Two of these plates, one ahead and one behind, turn an aircraft's spar caps into a box beam. The year's need is 200.

Work from the middle of the beam, with z = 0 on its axis. The caps are 32 mm wide and 15 mm thick, and their outer faces lie 28.8 mm above and below the axis. The wing's skins close over them. End ribs stand with their inner faces 521 mm to each side. Between the caps, tubes carry the outer wings' bending into the beam. At 3 g this makes a shear of about 1,300 N, shared by both plates.

Ribs 3 mm thick meet the plates at 73.5, 121.5, 237, 353 and 468.5 mm to each side; the innermost pair meets only the rear plate. Each has a tab 14 mm high, centred on the axis, which must locate it before the glue sets.

Shear between two caps suits a thin sheet, and plywood glues to spruce along the whole joint. I make the plate 3 mm thick and 1,042 mm long, to fill the space between the end ribs. It is about 57 mm high, so it covers both caps' sides almost completely.

Ten slots of 3.1 x 14.1 mm take the ribs' tabs with 0.1 mm for glue. They lie at mid height, clear of the bond to the caps. They are also the weakest sections: 57.4 - 14.1 leaves 43.3 mm, and 650 N / (3 × 43.3) = 5 MPa on average, which birch plywood can carry.

The slots are symmetrical about the middle, so one laser-cut pattern serves ahead of the caps and behind them, though the front plate's innermost two slots stay empty. The slots then set these ribs' places without a jig.

CAD program (build123d, mm):

```python
"""Centre web. One on each side of the caps and sleeves. z is the aircraft's height here: the beam's axis lies at z = 545.7"""

from collections import namedtuple
from functools import cache
from itertools import accumulate
from build123d import *

SIDES = (1, -1)  # starboard, port
GLUE = 0.1  # bond line
PLY = 3
PLATE_PLY = 6
WING_TOP = (((0, .029), (0, .073), (.11, .135), (.3, .135), (.48, .135), (.688, .081), (1, 0)), (3, 2, 1))
WING_BOTTOM = (((0, .029), (0, .006), (.05, 0), (.17, 0), (1, 0)), (3, 1))
CENTRE_SKIN = 0.8
OUTER_SKIN = 1
ROOT_CHORD, TIP_CHORD = 446, 236
WING_X, WING_Z, TIP_X, TIP_Z = 770, 516, 820, 541  # leading edge and underside, at the root and at the tip
JOINT_Y = 524
TIP_Y = 2212
NOTCH_Y = 120
SPAR_X = 896
CENTRE_CAP, OUTER_CAP = (32, 15), (30, 10, 8)  # width, thickness; width at root and tip, thickness
RIB_TAB = 14
CENTRE_RIBS = (73.5, NOTCH_Y + PLY / 2, 237, 353, 468.5)
WING_RIBS = ((JOINT_Y + 3, PLATE_PLY), (610, PLY), (820, PLATE_PLY), (1090, PLY), (1370, PLY), (1650, PLY), (1930, PLY), (TIP_Y - 1.5, PLY))


def side_edges(side, station, y, wall=0, end=1.0):
    """The top or bottom of a section at y, `wall` inside the skin, from the leading edge to `end` of the chord."""
    (points, degrees), (x0, z0, chord) = side, station
    (u0, v0), (u1, v1) = points[-2:]
    poles = [Vector(x0 + u * chord, y, z0 + v * chord) for u, v in (*points[:-1], (end, v0 + (v1 - v0) * (end - u0) / (u1 - u0)))]
    way = 1 if points[1][1] > points[0][1] else -1
    inward = [Vector(d.Z, 0, -d.X) * way for d in ((b - a).normalized() for a, b in zip(poles, poles[1:]))]
    poles = [p + (a + b) * (wall / (1 + a.dot(b))) for p, a, b in zip(poles, inward[:1] + inward, inward + inward[-1:])]
    runs = [poles[k:k + d + 1] for k, d in zip([0, *accumulate(degrees)], degrees)]
    return [Edge.make_line(*run) if len(run) == 2 else Edge.make_bezier(*run) for run in runs]


def crossing(edges, axis, value):
    """The point where a chain of edges that rises along an axis (0, 1, 2) reaches a value."""
    edge = next((e for e in edges if tuple(e @ 1)[axis] >= value), edges[-1])
    curve = edge.geom_adaptor()
    low, high = curve.FirstParameter(), curve.LastParameter()
    for _ in range(40):
        mid = (low + high) / 2
        low, high = (mid, high) if curve.Value(mid).Coord()[axis] < value else (low, mid)
    return Vector(curve.Value(low))


def wing_station(y):
    """Leading edge, underside and chord of the outer wing at y."""
    part = (y - JOINT_Y) / (TIP_Y - JOINT_Y)
    return tuple(a + (b - a) * part for a, b in ((WING_X, TIP_X), (WING_Z, TIP_Z), (ROOT_CHORD, TIP_CHORD)))


Panel = namedtuple("Panel", "top bottom station place skin")
CENTRE = Panel(WING_TOP, WING_BOTTOM, lambda y: (WING_X, WING_Z, ROOT_CHORD), Location(), CENTRE_SKIN)
OUTER = Panel(WING_TOP, WING_BOTTOM, wing_station, Location(), OUTER_SKIN)


@cache
def heights(panel, x, y, wall=None):
    """Bottom and top of a panel at x and y, `wall` under its outside, or else inside its skins."""
    wall = panel.skin + GLUE if wall is None else wall
    return tuple(crossing(side_edges(side, panel.station(y), y, wall), 0, x).Z for side in (panel.bottom, panel.top))


def patch(x0, x1, y0, y1):
    """A rectangle by its limits."""
    return Face(Wire.make_polygon([(x0, y0), (x1, y0), (x1, y1), (x0, y1)]))


CENTRE_SPAR_Y = JOINT_Y - PLY
OUTER_SPAR_YS = (JOINT_Y + PLATE_PLY, TIP_Y - PLY)
BOX_YS = (OUTER_SPAR_YS[0], WING_RIBS[2][0] - WING_RIBS[2][1] / 2)  # here the outer spar is a box round the joiner
BOX_XS = tuple(SPAR_X + k * (CENTRE_CAP[0] / 2 + PLY) for k in (-1, 1))  # the centre spar is one from end to end


def spar_at(panel, y):
    """The main spar at y: width and thickness of the caps, underside of the lower and top of the upper one."""
    if panel is CENTRE:
        return (*CENTRE_CAP, *heights(CENTRE, SPAR_X - CENTRE_CAP[0] / 2, 0))
    (y0, y1), (wide, narrow, thick) = OUTER_SPAR_YS, OUTER_CAP
    root, tip = heights(OUTER, SPAR_X - wide / 2, y0), heights(OUTER, SPAR_X + narrow / 2, y1)
    return (wide + (narrow - wide) * max(y - BOX_YS[1], 0) / (y1 - BOX_YS[1]), thick, *(a + (b - a) * (y - y0) / (y1 - y0) for a, b in zip(root, tip)))


JOINER_Z = sum(spar_at(CENTRE, 0)[2:]) / 2


def web_plate(outline, slots=()):
    """A spar web across the span, with slots (y, rib's thickness, from z, to z)."""
    with BuildPart() as web:
        with BuildSketch(Plane.YZ):
            Polygon(*outline, align=None)
            for y, t, z0, z1 in slots:
                add(patch(y - (t + GLUE) / 2, y + (t + GLUE) / 2, z0, z1), mode=Mode.SUBTRACT)
        extrude(amount=PLY / 2, both=True)
    return web.part


def web_outline(panel, x, ys):
    (a, d), (b, c) = (heights(panel, x, y) for y in ys)
    return [(ys[0], a), (ys[1], b), (ys[1], c), (ys[0], d)]


slot = JOINER_Z - (RIB_TAB + GLUE) / 2, JOINER_Z + (RIB_TAB + GLUE) / 2

result = web_plate(web_outline(CENTRE, BOX_XS[0], (-CENTRE_SPAR_Y, CENTRE_SPAR_Y)), [(side * y, PLY, *slot) for y in CENTRE_RIBS for side in SIDES])
```
